Between a small gear motor and a lead screw sits a slip clutch that must let go at 0.75 N m, and this piece is its motor side. Distances run from the friction face at 0, positive toward the motor: the 6 mm shaft ends at −1.5 and has a flat 0.5 mm deep back to 7.5. A brass cup with an 8 mm bore and a 1.5 mm floor turns against the friction face, pressed by a disc spring (8.2 mm bore, 0.75 mm high as fitted) that a 0.8 mm circlip for an 8 mm shaft holds; the screw's end stands at −4.5, and the motor's mounting plate begins at 9.5. It runs dry inside a closed tube, and 200 are needed a year.

The cup, spring and circlip all want an 8 mm journal, and the motor's shaft inside it is 6 mm. The wall is therefore under 1 mm, and only 0.8 mm in the circlip's groove. I turn it from 303 stainless, which cuts cleanly at that thickness and doesn't rust against the brass.

The bore is broached with a flat to match the shaft's, since a keyway would cut through the journal's wall. The collar's 3.5 mm would take an M3 set screw, but the clutch goes onto the shaft assembled, deep in the tube, where no driver reaches one. So the piece is glued to the shaft. At 0.75 N m the flat's edge bears about 92 MPa over its 9 mm, well within 303.

A 13 mm collar gives the cup its friction face. It runs back to 7.5, as far as the shaft's flat. The journal reaches forward to −4.1 and stops 0.4 mm short of the lead screw. The groove lies from −3.05 to −2.15, which leaves the spring its 0.75 mm of fitted height. That height sets the slip torque.

The part in FreeCAD (millimetres):

```python
"""Coupling, turned about z. Its friction face, the brief's 0, lies at z = 130.5; +z runs toward the motor."""

import math

import FreeCAD as App
import Part
from FreeCAD import Vector

LEAD_IN = 0.4
FIT = 0.04
LIFT_MOTOR_Y = 143
LIFT_SHAFT, LIFT_FLAT, COUPLING_D, COUPLING_Y = (6, 14), 9, 13, 130.5  # the motor's shaft, and the coupling's friction face
SCREW_END = 126
CLUTCH_WEB = 1.5
CLUTCH_D = 8
SPRING_FITTED = 0.75
C = LEAD_IN
CLUTCH_R = (CLUTCH_D - FIT) / 2
CUP_FLOOR = COUPLING_Y - CLUTCH_WEB
LIFT_CLIP_Y, COUPLING_END = CUP_FLOOR - SPRING_FITTED - 0.8, (SCREW_END + 0.4, LIFT_MOTOR_Y - LIFT_SHAFT[1] + LIFT_FLAT)
COUPLING_BORE, COUPLING_FLAT, LIFT_CLIP_GROOVE = LIFT_SHAFT[0] + FIT, LIFT_SHAFT[0] / 2 - 0.48, (LIFT_CLIP_Y, LIFT_CLIP_Y + 0.9)
COUPLING = [(2.5, COUPLING_END[0]), (CLUTCH_R - 0.3, COUPLING_END[0]), (CLUTCH_R, COUPLING_END[0] + 0.3), (CLUTCH_R, LIFT_CLIP_GROOVE[0]), *[(3.8, y) for y in LIFT_CLIP_GROOVE],
            (CLUTCH_R, LIFT_CLIP_GROOVE[1]), (CLUTCH_R, COUPLING_Y), (COUPLING_D / 2, COUPLING_Y), (COUPLING_D / 2, COUPLING_END[1] - C), (COUPLING_D / 2 - C, COUPLING_END[1]),
            (2.5, COUPLING_END[1])]


def turn(section):
    """Revolves a half section (radius, z) about z."""
    points = [Vector(r, 0, z) for r, z in section]
    half = Part.Face(Part.makePolygon(points + points[:1]))
    return half.revolve(Vector(0, 0, 0), Vector(0, 0, 1), 360)


def flatted_bore(ends, d, flat):
    """For a motor's shaft; the flat lies on the +x side."""
    y = math.sqrt((d / 2) ** 2 - flat ** 2)
    a, b = Vector(flat, y, ends[0]), Vector(flat, -y, ends[0])
    arc = Part.Arc(a, Vector(-d / 2, 0, ends[0]), b).toShape()
    bore = Part.Face(Part.Wire([arc, Part.LineSegment(b, a).toShape()]))
    return bore.extrude(Vector(0, 0, ends[1] - ends[0]))


coupling = turn(COUPLING).cut(flatted_bore(COUPLING_END, COUPLING_BORE, COUPLING_FLAT))

result = coupling.removeSplitter()
Part.show(result)
```
